Earth leakage in a three-pole breaker is sensed by a closed ring round all load conductors. The right-hand conductor has to detour through it on its way from heater to terminal.

Positions in mm: x right from the breaker's middle plane, y from the load end, z out from the back.

- Heater: upright face at y 47, x 27 to 43. M4 joint at x 35, z 21.5, with a 9 mm washer, tightened from the load end.
- Terminal: M8 lug on a face at z 37, centred at x 35, y 11.
- Ring: y 32 to 43, window x ±17.5 and z 10.5 to 38.5, body 7 mm wide round it.
- Middle conductor, another phase: x ±9.5, at z 34.5 to 37 through the window, then down at y 44.5 to 47.
- 160 A continuous, 25 kA short circuit, 8 kV impulse.
- Yearly need: 50,000.

A closed ring cannot be laid round a finished loop, so the strap is a U, open to the outside, that hooks round the ring's side. It stands on edge: in from the heater, through the window at x 14 to 16.5, and out again. There it turns up and over to the terminal. The flat blank is an L, stamped from copper and bent three times with a 2 mm inside radius.

The section is 19 × 2.5 mm: 160 / 47.5 = 3.4 A/mm².

The outer limb of the U would hide the joint bolt. A 10 mm hole in line with it passes the washer, bolt and driver. The epoxy described below narrows it to 10 - 2 × 0.25 = 9.5 mm, which leaves the 9 mm washer 0.5 mm of clearance; a 9.5 mm hole would come down to 9.0 mm and leave none. Between the hole and the strap's inner corner 8.4 mm remain, so a short neck carries at most 160 / (8.4 × 2.5) = 7.6 A/mm².

The middle conductor is less than 5 mm away, too little air for 8 kV. Epoxy 0.25 mm thick covers everything between the two joint faces, which are silver plated and bare.

CAD program (build123d, mm):

```python
"""Right load strap. Runs in to the ring core, through it, and out again to its terminal.

The finished part's origin is the middle of the lug hole, on the terminal face.
"""

from build123d import *

PITCH = 35
SEAM = 48
BAR_T, BAR_W, BAR_R = 2.5, 19, 2
TERMINAL_Y = 11
TERMINAL_Z = 37
LUG_HOLE = 8.4
HEATER_Y = (47, 87)
LINK_Z = 21.5
CROSS_Y = 28.9
THROUGH_X = 14
KEY_HOLE = 10  # 9.5 once coated
BIMETAL_Y = 52
RING_Y = 32
CUT = Mode.SUBTRACT


def disc(x, y, d):
    return Face(Wire.make_circle(d / 2)).moved(Pos(x, y))


def straight(faces, a, b, mode=Mode.ADD, plane=Plane.XY):
    """Extrudes faces of a plane from a to b along its normal."""
    return extrude([plane.offset(a).location * face for face in faces], amount=b - a, dir=plane.z_dir, mode=mode)


def bent(points, t, r):
    """The section of sheet that is bent along a centre line."""
    with BuildSketch() as section:
        with BuildLine():
            FilletPolyline(*points, radius=r + t / 2)
        trace(line_width=t)
    return section.faces()


def about(part, x=0, y=0, z=0):
    """Puts a piece's origin on its pivot or seat."""
    return Pos(-x, -y, -z) * part


t, edge = BAR_T / 2, PITCH + BAR_W / 2
low, high, top = CROSS_Y + t, HEATER_Y[0] - t, TERMINAL_Z - t
with BuildPart() as strap:
    straight(bent([(edge, low), (THROUGH_X + t, low), (THROUGH_X + t, high), (edge - 1.5, high)], BAR_T, BAR_R), LINK_Z - BAR_W / 2, LINK_Z + BAR_W / 2)
    straight(bent([(low, LINK_Z), (low, top), (TERMINAL_Y - 8, top)], BAR_T, BAR_R), edge - BAR_W, edge, plane=Plane.YZ)
    straight([disc(PITCH, TERMINAL_Y, LUG_HOLE)], 0, SEAM, CUT)
    straight([disc(PITCH, LINK_Z, 4.5)], -BIMETAL_Y, -RING_Y, CUT, Plane.XZ)
    straight([disc(PITCH, LINK_Z, KEY_HOLE)], -RING_Y, 0, CUT, Plane.XZ)  # passes the joint's bolt, washer and driver

result = about(strap.part, PITCH, TERMINAL_Y, TERMINAL_Z)
```
